Each battery module needs a seat under both ends of its cell block. The base takes the same piece twice, to stiffen its top sheet from below. Measured from the middle of the module's floor, two end plates stand on the seat, 16 mm above the floor. They reach from x = 136.2 to 162.2 mm and are centred at y = ±81. Their M6 bolts come down at x = 151.2, y = ±56 and ±106, and end 10 mm below the plates. Insulating film covers the floor out to x = 136.7 and must stay clear. The flat of the floor is 364 mm wide, that of the base's top 362 mm. With a module upside down, each seat holds half of a 23.5 kg block, about 120 N. Expect -10 to +50 °C, and damp air under the base. Ten in the modules and two in the base make 240,000 a year.

At 240,000 a year press tools pay, so I blank, pierce and fold this from 1.52 mm DC01. It is welded in and powder coated with its housing.

The section is a channel 26 mm wide and 16 mm high, centred on the bolts. Its inner web then stands at x = 138.2, 1.5 mm clear of the film. Only the outer web has a foot, 16 mm long, for spot welds. A foot turned inward would run under the end cells.

Four 8.7 mm holes take M6 clinch nuts, which hang between the webs. The bolts' tips stay 6 mm above the floor.

With the module upside down, 120 N pulls 21 mm from the middle of the foot. That gives 120 x 21 / (360 x 1.52² / 6) = 18 MPa in bending, which is little for this steel. The length of 360 mm fits the flat of both the floor and the base.

The model, in CadQuery:

```python
"""Beam."""

import cadquery as cq

THICK = 1.52
CLINCH = {4: (5.4, 7.9, 2), 5: (6.4, 8.7, 2), 6: (8.7, 11, 4)}  # shank, body, height
ROW_Y = 81
BOLT_Y = 25
BOLT_YS = [a * ROW_Y + b * BOLT_Y for a in (-1, 1) for b in (-1, 1)]
BEAM_L, BEAM_W, BEAM_H, BEAM_FOOT = 360, 26, 16, 16


def holes(d, points, plane="XY", offset=0, reach=10):
    """Punches through a sheet that lies on the plane."""
    return (
        cq.Workplane(plane)
        .workplane(offset=offset)
        .pushPoints(points)
        .circle(d / 2)
        .extrude(reach, both=True)
    )


def make_beam():
    """Carries the end plates in a module, and stiffens the base's tray.
    In a module, z = 0 lies on the floor, and x = 0 is the bolts' line, 151.2 from the floor's middle; +x points outward."""
    x, top = BEAM_W / 2, BEAM_H
    inner, outer = THICK, 2 * THICK  # bend radii
    beam = (
        cq.Workplane("XZ")
        .moveTo(-x, 0)
        .lineTo(-x, top - outer)
        .tangentArcPoint((outer, outer))
        .lineTo(x - outer, top)
        .tangentArcPoint((outer, -outer))
        .lineTo(x, THICK + inner)
        .tangentArcPoint((inner, -inner))
        .lineTo(x + BEAM_FOOT, THICK)
        .lineTo(x + BEAM_FOOT, 0)
        .lineTo(x - THICK + outer, 0)
        .tangentArcPoint((-outer, outer))
        .lineTo(x - THICK, top - THICK - inner)
        .tangentArcPoint((-inner, inner))
        .lineTo(-x + THICK + inner, top - THICK)
        .tangentArcPoint((-inner, -inner))
        .lineTo(-x + THICK, 0)
        .close()
        .extrude(BEAM_L / 2, both=True)
    )
    return beam.cut(holes(CLINCH[6][0], [(0, y) for y in BOLT_YS], offset=BEAM_H))


result = make_beam()
```
